Visitors look into the open end of a display telescope and should see a large mirror at the bottom, with a small one hanging in front of it. This part carries the small mirror. Datum: a shoulder inside the telescope tube, facing the opening.

- Ahead of the shoulder the tube's bore is 185 mm; behind it, 182 mm. The part enters from the opening, 84 mm away.
- A 4 mm pin points inward at the bottom of the tube, centred 4 mm ahead of the shoulder and ending 88.4 mm from the axis. It sets the part's angle.
- The small mirror is 44 mm across and weighs about 25 g. Its back lies in the shoulder's plane, and a spigot 10 mm in diameter and 5 mm long points toward the opening.
- As little as possible of the view may be blocked.
- Indoors, untouched after assembly. Six are needed a year.

To keep the view open, the mirror hangs on four vanes only 1.2 mm thick. They are 16 mm deep along the axis, where depth adds stiffness but hides nothing. Milling such vanes from a 185 mm blank would waste nearly all of it and leave them chattering, so the part is sintered in PA12 powder and painted black.

The outer ring is 184.2 mm across, which leaves 0.8 mm in the bore for the scatter of a print and for adhesive. Its wall is 2 mm, so it stands on the shoulder and covers little of the opening. A notch 4.4 mm wide and 8 mm deep, open to the rear, slides over the pin. It lies midway between two vanes.

The hub is 48 mm across and hides the back of the 44 mm mirror. It is a cup with a 2 mm wall and a 5 mm floor, as thick as the spigot is long. A 10.3 mm hole in the floor takes the spigot.

The part in OpenSCAD (millimetres):

```openscad
// Spider.

$fn = 360;

BARREL_D = 189;
SEAT_D = 185;
LEAD_IN = 0.5;
PRINT_PLAY = 0.8;
KEY_D = 4;
KEY_L = 6;
KEY_NOTCH = 4.4;
KEY_ANGLE = 270;
CELL_T = 8;
SPIDER_L = 16;
SPIDER_WALL = 2;
VANE_T = 1.2;
VANES = 4;
HUB_D = 48;
HUB_WALL = 2;
SPIGOT_HOLE = 10.3;
SPIGOT_L = 5;
outside = SEAT_D - PRINT_PLAY;
eps = 0.01;

// The room of a key pin that comes in from z = 0.
module key_notch(depth) {
    rotate([0, 0, KEY_ANGLE])
        translate([BARREL_D / 2 - KEY_L - LEAD_IN, -KEY_NOTCH / 2, -eps])
            cube([2 * (KEY_L + LEAD_IN), KEY_NOTCH, depth + eps]);
}

module spider_profile() {
    difference() {
        circle(d = outside);
        circle(r = outside / 2 - SPIDER_WALL);
    }
    for (i = [0 : VANES - 1])
        rotate(45 + i * 360 / VANES)
            translate([0, -VANE_T / 2])
                square([(outside - SPIDER_WALL) / 2, VANE_T]);
    circle(d = HUB_D);
}

module spider() {
    difference() {
        linear_extrude(height = SPIDER_L)
            spider_profile();
        key_notch(CELL_T / 2 + KEY_D);
        translate([0, 0, -eps])
            cylinder(d = SPIGOT_HOLE, h = SPIDER_L + 2 * eps);
        translate([0, 0, SPIGOT_L])
            cylinder(r = HUB_D / 2 - HUB_WALL, h = SPIDER_L - SPIGOT_L + eps);
    }
}

spider();
```
